One half of a walking toy's gearbox, 100,000 a year, closes at the toy's centre plane on a mate whose three 2.2 x 8 mm screws reach 4.5 mm into it. In mm rearward from the front hips and up from the floor, it holds 2 mm gear pins, 21 long, at (42.4, 71.5), (35.4, 80.6) and (23.9, 81.6), a 6 mm crankshaft bush at (27, 70) that presses with up to 39 N, 3 mm hip axles at (0, 57) and (66, 60.5), and a motor 20.1 x 15.1 x 25, lying lengthwise with its face at (54.4, 71.5) and solder tags at the rear. The gears are up to 18.7 across, the drive reaches 10 from the centre plane, the gear on the first pin ends at that plane and the one on the second 2.4 beyond it, on the mate's side, the last pinion, on the third pin, ends at 3.2 and needs a thrust face clear of its gate scar, a crank turns from 12.3 outward, the body shell offers 3.2 mm holes at (31, 88) and (75, 71.5), and the mate's screws come at (15.7, 62), (30.5, 94) and (57, 60.1).

Module 0.5 gears need true centre distances, so one ABS moulding, drawn along the shafts, carries every pin, the crankshaft bush, the motor and both hip axles.

The wall is 1.5 mm, but 1.4 above and below the motor, and its outside lies at 11.6, which leaves 0.7 mm to the crank. It follows the round gears and the motor's can. A window leaves the tags open for their wires. The front axle lies outside the gear room, so an arm 1.8 mm thick reaches out to its boss.

Bosses on the pins set the gears' end play. The third pin's boss ends in a ring from 4.2 to 5.2 mm across, on which the pinion bears. Inside it, a recess 0.6 mm deep keeps the gate scar clear.

Two 3 mm pegs locate the box in the body. The bush turns directly in the wall at 39/(6 x 1.5) = 4.3 MPa, so it needs grease and a wear test.

The part in build123d (millimetres):

```python
"""Left gearbox half."""

import math
from collections import namedtuple
from build123d import *

WALL = 1.8
DRAFT, BOSS_DRAFT = 0.6, 0.9  # degrees, on ribs and in bores, and round bosses
SHUT_DRAFT = 3  # degrees, on the edges of windows, where the halves of a mould shut on each other
SEAM = 0.1  # close clearance, at the motor, the axles and the pins' ends
FRONT_HIP, REAR_HIP = (0, 57), (66, 60.5)  # y, z
Screw = namedtuple("Screw", "d pilot clear head_d head_h boss")
LITTLE = Screw(2.2, 1.75, 2.4, 4.2, 1.83, 4.6)
PLAY = 0.2  # running clearance between mouldings
LEAD_IN = 0.3
MODULE = 0.5
PINION_TEETH = 10
LAST_PINION_TEETH = 12
WHEEL_TEETH = 36
CRANK_AT = (27, 70)
THIRD_WAY, SECOND_WAY, CROWN_WAY = 105, -5, -52  # each shaft's bearing from the one before
MOTOR_H = 15.1
MOTOR_L = 25
MOTOR_NOSE = (6.15, 1.7)
MOTOR_TAIL = (9.9, 2.3)
MOTOR_SETBACK = 12
CROWN_RIM = (5.7, 6.9)
THIRD_WHEEL = (-4.9, -2.6)
LAST_WHEEL = (0, 3)
GEAR_PIN_D = 2
GEAR_PIN_L = 21
PIN_BOSS_D, THRUST_RING, GATE_ROOM = 4, (4.2, 5.2), 0.6  # the third gear's pinion bears on a ring, inside which the scar of its gate runs free
BUSH_D = 6
CASE_IN = 10.1
CASE_WALL = 1.5
CASE_SCREWS, CASE_PEGS, CASE_PEG_D = [(15.7, 62), (30.5, 94), (57, 60.1)], [(31, 88), (75, 71.5)], 3
AXLE_BOSS_D, AXLE_ARM = 6.2, ((16.5, 66), 7)  # the gearbox carries both hip axles; where the front one's arm meets its wall, and the arm's half width
AXLE_D = 3
X, Y, Z = Vector(1, 0, 0), Vector(0, 1, 0), Vector(0, 0, 1)
SIDE = Plane.YZ


def tan(degrees):
    return math.tan(math.radians(degrees))


def polar(at, radius, degrees):
    return at[0] + radius * math.cos(math.radians(degrees)), at[1] + radius * math.sin(math.radians(degrees))


def bearing(a, b):
    return math.degrees(math.atan2(b[1] - a[1], b[0] - a[0]))


def outline(points, grow=0.0):
    """A closed wire through the points, moved outward by grow."""
    flat = [Vector(*p[:2]) for p in points]
    turn = math.copysign(1, sum(a.cross(b).Z for a, b in zip(flat, flat[1:] + flat[:1])))
    normals = [(b - a).normalized().cross(Z) * turn for a, b in zip(flat, flat[1:] + flat[:1])]
    flat = [p + (m + n) * (grow / (1 + m.dot(n))) for p, m, n in zip(flat, normals[-1:] + normals, normals)]
    corners = [i for i, p in enumerate(points) if len(p) == 2]
    runs = [(flat + flat)[a:b + 1] for a, b in zip(corners, [*corners[1:], corners[0] + len(flat)])]
    return Wire([Edge.make_spline(run) if len(run) > 2 else Edge.make_line(*run) for run in runs])


def prism(plane, points, start, end, draft=0.0, grow=0.0):
    """The outline drawn from start to end along the plane's normal; it narrows toward end by the draft."""
    low, high = (plane.offset(h) * outline(points, g) for h, g in ((start, grow), (end, grow - tan(draft) * abs(end - start))))
    return Solid.make_loft([low, high], True) if draft else Solid.extrude(Face(low), plane.z_dir * (end - start))


def turned(plane, at, profile):
    """A body of revolution about the plane's normal through at; profile: (diameter, height) from one end to the other."""
    corners = [(0, 0, profile[0][1]), *((d / 2, 0, h) for d, h in profile if d), (0, 0, profile[-1][1])]
    return plane * (Pos(*at) * Solid.revolve(Face(Wire.make_polygon(corners)), 360, Axis.Z))


def post(plane, at, d, tip, root, draft=BOSS_DRAFT):
    """A boss or a core pin: d across at its tip, and wider toward its root by the draft."""
    return turned(plane, at, [(d, tip), (d + 2 * tan(draft) * abs(root - tip), root)])


def end_rim(solid, axis, end):
    """The edges round one end of a solid: 0 the first along the axis, -1 the last."""
    return solid.faces().sort_by(axis)[end].edges()


def bar(a, b, width):
    """The outline of a strip from a to b."""
    return [polar(p, width / 2, bearing(a, b) + side) for p, side in ((a, 90), (a, -90), (b, -90), (b, 90))]


def box(u0, u1, v0, v1):
    return [(u0, v0), (u1, v0), (u1, v1), (u0, v1)]


def pilot(plane, at, screw, mouth, end):
    """The cored hole in which a screw forms its thread."""
    return post(plane, at, screw.pilot, mouth, end, -DRAFT)


THIRD_AT = polar(CRANK_AT, MODULE * (WHEEL_TEETH + LAST_PINION_TEETH) / 2, THIRD_WAY)
SECOND_AT = polar(THIRD_AT, MODULE * (WHEEL_TEETH + PINION_TEETH) / 2, SECOND_WAY)
CROWN_AT = polar(SECOND_AT, MODULE * (WHEEL_TEETH + PINION_TEETH) / 2, CROWN_WAY)
MOTOR = Plane((0, CROWN_AT[0] + MOTOR_SETBACK, CROWN_AT[1]), X, -Y)
CASE_OUT = CASE_IN + CASE_WALL


def motor_bay(grow, start, end):
    return box(MOTOR.origin.Y + start, MOTOR.origin.Y + end, MOTOR.origin.Z - MOTOR_H / 2 - grow, MOTOR.origin.Z + MOTOR_H / 2 + grow)


def motor_window(grow=0.0):
    """The gearbox is open over the motor's tags."""
    _, y, z = MOTOR.origin
    return prism(SIDE, box(y + MOTOR_L - 3, y + MOTOR_L + 5, z + 0.5, z + MOTOR_H), CASE_IN + grow, -1, -SHUT_DRAFT, grow)


def gear_room(grow, side):
    """The room that the gears need, rounded at its floor, with the wall's thickness added as grow."""
    wheel, crown = MODULE * (WHEEL_TEETH + 2) + 1.2, 2 * CROWN_RIM[1] + 1.8
    rounds = [post(SIDE, at, d + 2 * grow, side, 0) for at, d in ((CRANK_AT, wheel), (THIRD_AT, wheel), (SECOND_AT, wheel), (CROWN_AT, crown))]
    room = prism(SIDE, motor_bay(grow + 0.3, -MOTOR_SETBACK - 12, grow - CASE_WALL - SEAM), side, 0, -DRAFT).fuse(*rounds)
    return room.fillet(CASE_WALL / 2 + grow, end_rim(room, Axis.X, -1))


def motor_room(grow, start, end, side):
    """It is rounded along the motor's can, and square where the motor's ends bear."""
    room = prism(SIDE, motor_bay(grow, start, end), side, 0, -DRAFT)
    return room.fillet(CASE_WALL / 2 + grow, end_rim(room, Axis.X, -1).sort_by(SortBy.LENGTH)[2:])


def gearbox_half(pin_seats, lugs, holes):
    """Half the gearbox, drawn on the left. pin_seats: the diameter of each pin's boss, and x at which it ends."""
    pins, hips, (root, wide) = (CROWN_AT, SECOND_AT, THIRD_AT), (FRONT_HIP, REAR_HIP), AXLE_ARM
    with BuildPart() as half:
        add([*(post(SIDE, at, AXLE_BOSS_D, CASE_OUT - 1, 0) for at in hips), prism(SIDE, bar(FRONT_HIP, root, WALL), wide, 0, -1)])
        add([gear_room(CASE_WALL, CASE_OUT), motor_room(CASE_WALL, -5, MOTOR_L + SEAM + CASE_WALL, CASE_OUT), *lugs])
        add([gear_room(0, CASE_IN), motor_room(SEAM, -SEAM, MOTOR_L + SEAM, CASE_IN)], mode=Mode.SUBTRACT)
        add(motor_window(), mode=Mode.SUBTRACT)
        add([post(MOTOR, (0, 0), MOTOR_NOSE[0] + SEAM, -1, 3, 0), post(MOTOR, (0, 0), MOTOR_TAIL[0] + SEAM, -MOTOR_L - 3, -MOTOR_L + 1, 0)], mode=Mode.SUBTRACT)
        add([post(SIDE, at, *seat, CASE_IN + 1) for at, seat in zip(pins, pin_seats)])
        add([turned(SIDE, at, [(CASE_PEG_D, CASE_IN + 1), (CASE_PEG_D, CASE_OUT + 2.7), (CASE_PEG_D - 2 * LEAD_IN, CASE_OUT + 3)]) for at in CASE_PEGS])
        add([*(post(SIDE, at, GEAR_PIN_D + 0.02, GEAR_PIN_L / 2 + SEAM, -3) for at in pins), post(SIDE, CRANK_AT, BUSH_D + PLAY, 0, CASE_OUT, 0), *holes], mode=Mode.SUBTRACT)
        add([post(SIDE, at, AXLE_D + SEAM, 0, CASE_OUT, DRAFT) for at in hips], mode=Mode.SUBTRACT)
    return half.part


def screw_lugs(height):
    """Bosses outside the gearbox's wall, each webbed to it."""
    webs = [prism(SIDE, bar(at, polar(at, 5, bearing(at, inward)), LITTLE.boss), height - 0.5, 0, -1) for at, inward in zip(CASE_SCREWS, (CRANK_AT, (30, 81), (57, 70)))]
    return [*(post(SIDE, at, LITTLE.boss + 1, height, 0, 1) for at in CASE_SCREWS), *webs]


ring = LAST_WHEEL[1] + 2 * PLAY

result = gearbox_half([(PIN_BOSS_D, PLAY), (PIN_BOSS_D, THIRD_WHEEL[1] + 2 * PLAY), (THRUST_RING[1], ring)], screw_lugs(8),
                    [post(SIDE, THIRD_AT, THRUST_RING[0], ring + GATE_ROOM, 0), *(pilot(SIDE, at, LITTLE, 0, 8) for at in CASE_SCREWS)])
```
